Main shaft of a router spindle: 24,000 rpm, 6.4 Nm, a million tool changes, 1,500 a year. Stations are in mm behind its front end.

- Tool: ISO 30 holder without drive keys, pulled in with 2.7 kN; run-out 0.003 at most.
- Front bearings: bore 40, at 36 to 101, held by an M38 × 1 nut in front.
- Rotor with balance rings: bore 40, at 151 to 305, fitted from behind.
- Rear bearings: bore 30, at 321 to 352, then two M30 × 1.5 nuts up to 382.
- Gripper head, 19.44 across: held shut with its front at 62.4, free to spread to 23.7 at 57.9.
- Disc springs, 20 across, loaded from behind: they push forward with 3.7 kN on a bush at 161.5. An M22 × 1 bush closes the rear.
- Side load 600 N at the front end. Tool release pulls the last nut rearward with 5.2 kN.

A million holders rub in the taper, so it must be hard, over a core that stays tough. I use 16MnCr5, turned, deep-drilled, case-hardened with soft threads, and ground.

Friction alone drives the tool: 0.1 × 2,700 × 0.0124 / (0.144 + 0.099) = 14 Nm, against 6.4.

Outside, a 47 mm collar stops the front bearings on one side and the rotor on the other. Behind it the steps fall from 40.07 to 36 and 30 mm, so the rest slides on from the rear. The 0.07 mm is the rotor's shrink fit.

Inside, the 19.5 mm bore keeps the gripper shut, and a 24 mm recess ahead of it lets the fingers open. Rearward the bore widens to 21 mm for the springs.

Bending at the first bearing is 600 × 43.5 / 5,960 = 4.4 MPa, and release pulls 5,200 / 243 = 21 MPa between the rear threads. Two flats, 32 mm across, hold the shaft while the nose nut and the bearing locknut are tightened on the bench.

The model, in CadQuery:

```python
"""Shaft."""

from math import radians, tan
import cadquery as cq

EDGE = 0.5
BREAK = 0.3  # chamfer at the taper's mouth
GAUGE_D, TAPER = 31.75, 7 / 24  # ISO 30
FRONT_BORE = 40
FRONT_W = 15
FRONT_Z = 36
FRONT_SPACER = 35
REAR_BORE = 30
REAR_W = 13
REAR_Z = 321
REAR_SPACER = 5
FRONT_END, REAR_END = FRONT_Z + 2 * FRONT_W + FRONT_SPACER, REAR_Z + 2 * REAR_W + REAR_SPACER
SHAFT_L, FRONT_SHOULDER, REAR_SHOULDER, MOUTH_BORE, GRIPPER_BORE, SPRING_BORE = 382, 47, 36, 18, 19.5, 21
CORE_Z = 168
CORE_L = 120
ROTOR_BORE = 40
BALANCE_L = 17
STUD_SHOULDER = 47.8 + 19
STUD_NECK = 9
STUD_KNOB = 13
STUD_SLOPE = tan(radians(15))
CLAMPED = 3
LIP_D = STUD_NECK + 0.8
LIP_T = 4
LOCKED_L = 2
GRIPPER_Z = round(STUD_SHOULDER - LIP_T - (STUD_KNOB - LIP_D) / 2 * STUD_SLOPE + CLAMPED, 1)
STACK_Z = 165.5
STACK_L = 91.25
GUIDE_L = 4
MIDDLE_Z = STACK_Z + STACK_L
HEAD_Z = MIDDLE_Z + GUIDE_L + STACK_L
HEAD_L = 14
STOP_Z = HEAD_Z + HEAD_L

NOSE_THREAD = (38, 1)
ROTOR_SEAT, TAIL_THREAD, STOP_THREAD = ROTOR_BORE + 0.07, (REAR_BORE, 1.5), (22, 1)
TAPER_L, RAMP_END = (GAUGE_D - MOUTH_BORE) / TAPER, GRIPPER_Z - CLAMPED + LIP_T - LOCKED_L
TAPER_LIP = GAUGE_D - BREAK * TAPER  # where the mouth's chamfer meets the taper
RECESS = (GRIPPER_BORE + 4.5, 55, RAMP_END - 4.5 / 2)
ROTOR_Z, ROTOR_END = CORE_Z - BALANCE_L, CORE_Z + CORE_L + BALANCE_L

# (diameter, z) round the half section, rearward along the outside first
OUTSIDE = [
    # nose thread and its relief
    (NOSE_THREAD[0] - 2 * EDGE, 0), (NOSE_THREAD[0], EDGE),
    (NOSE_THREAD[0], 12.5), (36.4, 12.5), (36.4, 15),
    # front bearings
    (FRONT_BORE - 2 * EDGE, 15), (FRONT_BORE, 15 + EDGE),
    (FRONT_BORE, FRONT_END - 2.5), (FRONT_BORE - 0.8, FRONT_END - 2.5), (FRONT_BORE - 0.8, FRONT_END),
    # front shoulder
    (FRONT_SHOULDER - 2 * EDGE, FRONT_END), (FRONT_SHOULDER, FRONT_END + EDGE),
    (FRONT_SHOULDER, ROTOR_Z - EDGE), (FRONT_SHOULDER - 2 * EDGE, ROTOR_Z),
    # rotor seat
    (ROTOR_BORE - 0.8, ROTOR_Z), (ROTOR_BORE - 0.8, ROTOR_Z + 2.5), (ROTOR_SEAT, ROTOR_Z + 2.5),
    (ROTOR_SEAT, ROTOR_END - EDGE), (ROTOR_SEAT - 2 * EDGE, ROTOR_END),
    # rear shoulder
    (REAR_SHOULDER, ROTOR_END), (REAR_SHOULDER, REAR_Z - EDGE), (REAR_SHOULDER - 2 * EDGE, REAR_Z),
    # rear bearings
    (REAR_BORE - 0.8, REAR_Z), (REAR_BORE - 0.8, REAR_Z + 2.5), (REAR_BORE, REAR_Z + 2.5),
    # tail thread and its relief
    (REAR_BORE, REAR_END - 2), (27.8, REAR_END - 2), (27.8, REAR_END + 1), (TAIL_THREAD[0], REAR_END + 1),
    (TAIL_THREAD[0], SHAFT_L - EDGE), (TAIL_THREAD[0] - 2 * EDGE, SHAFT_L),
]
INSIDE = [
    # stop thread
    (STOP_THREAD[0] + 2 * EDGE, SHAFT_L), (STOP_THREAD[0], SHAFT_L - EDGE), (STOP_THREAD[0], STOP_Z - 2),
    # spring and gripper bores
    (SPRING_BORE, STOP_Z - 2), (SPRING_BORE, STACK_Z - GUIDE_L),
    (GRIPPER_BORE, STACK_Z - GUIDE_L), (GRIPPER_BORE, RAMP_END),
    (RECESS[0], RECESS[2]), (RECESS[0], RECESS[1]),
    # mouth and taper
    (MOUTH_BORE, RECESS[1]), (MOUTH_BORE, TAPER_L),
    (TAPER_LIP, BREAK), (TAPER_LIP + 2 * BREAK, 0),
]
SHAFT_FLATS = (32, ROTOR_END + 1, REAR_Z - 3)

shaft = (
    cq.Workplane("XZ")
    .polyline([(d / 2, z) for d, z in OUTSIDE + INSIDE])
    .close()
    .revolve(360, (0, 0, 0), (0, 1, 0))
)

across, start, end = SHAFT_FLATS
flats = (
    cq.Workplane("XY", origin=(0, 0, start))
    .pushPoints([(-across, 0), (across, 0)])
    .box(across, 2 * across, end - start, centered=(True, True, False))
)

result = shaft.cut(flats)
```
